- Lifts one corner of an 11 kg quadcopter, turning anticlockwise seen from above.
- Thrust: 27 N in a hover, about 51 N at the motor's peak of 1.1 N m and 10,500 rpm. The motor gives 0.7 N m steadily.
- Seat: a flat face 28 mm across with 24 shallow radial grooves that drive the part. Around it lies the motor's bell, 66 mm across: 4.5 mm below the seat at the seat's edge, and 7.5 mm below it near the bell's rim.
- A 6 mm shaft rises 25 mm above the seat. A washer 22 mm across and a nut take up to 11 mm of that.
- Neighbouring rotor axes are 414 and 480 mm away. Seen from above, the nearest part of the body is 186 mm from the axis.
- It must be possible to balance each piece with putty that doesn't show.
- -20 to +40 °C, dry; 4,000 a year.

Low power in a hover asks for a large disc. A diameter of 330 mm leaves 84 mm to the nearest rotor and, seen from above, 21 mm to the body. At 10,500 rpm the tips run at 0.165 × 1,100 = 181 m/s, well below the speed of sound.

Three blades, up to 38.5 mm wide from above, carry the thrust. With blades so wide the pitch is held to 140 mm, so that the motor's peak torque is enough. They thin from about 4 mm near the hub to under 2 mm at the tip, and 1.25 mm radii blend them into the hub. Their trailing edges dip up to 3.5 mm below the seat, but only outside the motor's bell; above its rim they dip about 1.6 mm and clear it by nearly 6 mm.

The propeller is injection moulded in glass-filled nylon, stiff enough for thin blades. The hub is 30 mm across and 14 mm high, which fits under washer and nut. It is cored from below into six pockets, so no thick lump sinks as it cools, and the balancing putty hides in them. The bore is 6.05 mm.

The model, in build123d:

```python
"""Propeller CCW."""

import math
from build123d import *

PROP_R, BLADES = 165, 3  # evenly spaced
PROP_PITCH, ROOT_ANGLE = 140, 30  # with these wide blades it gives 51 N at the motor's peak
HUB_D, HUB_H, HUB_WALL, HUB_BOSS_D, HUB_RIB, PROP_BORE, DRAFT = 30, 14, 3, 12, 2, 6.05, 1
BLADE = [(11, 17, 4.2), (18, 21, 4.2), (27, 28.5, 4.1), (38, 35, 4), (52, 38.5, 3.8), (66, 38.5, 3.6), (82, 36.3, 3.3), (100, 33, 3),
         (118, 28.6, 2.6), (136, 23.7, 2.2), (152, 18.5, 1.9), (167, 12.6, 1.6)]  # radius, width from above, thickness
BLADE_EDGE, TIP_HALF, TIP_CORNER = 0.8, 5, 4
ROOT_FILLET, HUB_ROUND_TOP, HUB_ROUND_FOOT = 1.25, 1, 0.6  # each blade blends into the hub
UP = (Align.CENTER, Align.CENTER, Align.MIN)
TAN_DRAFT = math.tan(math.radians(DRAFT))


def rounded(points, plane=Plane.XY):
    """A polygon from (x, y) or (x, y, corner radius)."""
    with BuildSketch(plane) as shape:
        with BuildLine():
            FilletPolyline([p[:2] for p in points], radius=[p[2] if len(p) > 2 else 0 for p in points], close=True)
        make_face()
    return shape.sketch


def prism(points, height, z=0, taper=0, mode=Mode.ADD):
    """Extrudes a rounded polygon upward in the part that is being built."""
    face = rounded(points, Plane.XY.offset(z)).face()
    return extrude(face if face.normal_at().Z > 0 else -face, amount=height, taper=taper, mode=mode)


def holes(places, d):
    with Locations(*places):
        Cylinder(d / 2, 200, mode=Mode.SUBTRACT)


def blade_slope(r):
    return min(PROP_PITCH / (2 * math.pi * r), math.tan(math.radians(ROOT_ANGLE)))


def blade_section(r, width, thick):
    """A flat-bottomed aerofoil that leads toward +y, with a small land at each edge."""
    def at(chord, lift):
        y = width * (0.5 - chord)
        return Vector(r, y, HUB_H / 2 + y * blade_slope(r) + lift)
    chords, fullness = (0, 0.06, 0.17, 0.33, 0.55, 0.8, 1), (0, 0.5, 0.86, 1, 0.86, 0.45, 0)
    belly = thick - BLADE_EDGE
    upper = [at(c, BLADE_EDGE / 2 + 0.85 * belly * f) for c, f in zip(chords, fullness)]
    lower = [at(c, -BLADE_EDGE / 2 - 0.15 * belly * f) for c, f in zip(chords, fullness)]
    return Face(Wire([Edge.make_spline(upper, parameters=list(chords)), Edge.make_line(upper[-1], lower[-1]),
                      Edge.make_spline(lower, parameters=list(chords)), Edge.make_line(lower[0], upper[0])]))


r, middle, lean = HUB_D / 2, HUB_H / 2, HUB_H / 2 * TAN_DRAFT
deep = HUB_H - HUB_WALL
with BuildPart() as blade:
    loft([blade_section(*row) for row in BLADE])
    prism([(0, 30), (0, -30), (PROP_R - 25, -30), (PROP_R - 0.1, -TIP_HALF, TIP_CORNER), (PROP_R - 0.1, TIP_HALF, TIP_CORNER), (PROP_R - 25, 30)], 3 * HUB_H, z=-HUB_H, mode=Mode.INTERSECT)
with BuildPart() as pocket:  # the hub is cored from below between six ribs
    for z in (0, deep):
        inset = z * TAN_DRAFT
        with BuildSketch(Plane.XY.offset(z)) as sector:
            Circle(r - HUB_WALL - inset)
            Circle(HUB_BOSS_D / 2 + inset, mode=Mode.SUBTRACT)
            apex = HUB_RIB + 2 * inset
            Polygon((apex, 0), (apex + r, -r / math.sqrt(3)), (apex + r, r / math.sqrt(3)), mode=Mode.INTERSECT)
            fillet(sector.vertices(), 1)
    loft(ruled=True)
with BuildPart() as propeller:
    between_blades = Plane.XZ.rotated((0, 0, 180 / BLADES))
    revolve(rounded([(0, -middle), (r - 2 * lean, -middle), (r, middle), (r - 2 * lean, HUB_H + middle), (0, HUB_H + middle)], between_blades).face(), Axis.Z)
    with PolarLocations(0, BLADES):
        add(blade.part)
    fillet(propeller.edges().filter_by(GeomType.BSPLINE).filter_by(lambda e: math.hypot(e.center().X, e.center().Y) < r + 0.1), ROOT_FILLET)
    with Locations(Plane.XY.offset(HUB_H), -Plane.XY):  # the hub's two faces cut through the blends
        Cylinder(r + 1, HUB_H, align=UP, mode=Mode.SUBTRACT)
    fillet(propeller.faces().filter_by(Plane.XY).sort_by(Axis.Z)[-1].edges(), HUB_ROUND_TOP)
    fillet(propeller.faces().filter_by(Plane.XY).sort_by(Axis.Z)[0].edges(), HUB_ROUND_FOOT)
    with PolarLocations(0, 2 * BLADES, 30):
        add(pocket.part, mode=Mode.SUBTRACT)
    holes([(0, 0)], PROP_BORE)

result = propeller.part
```
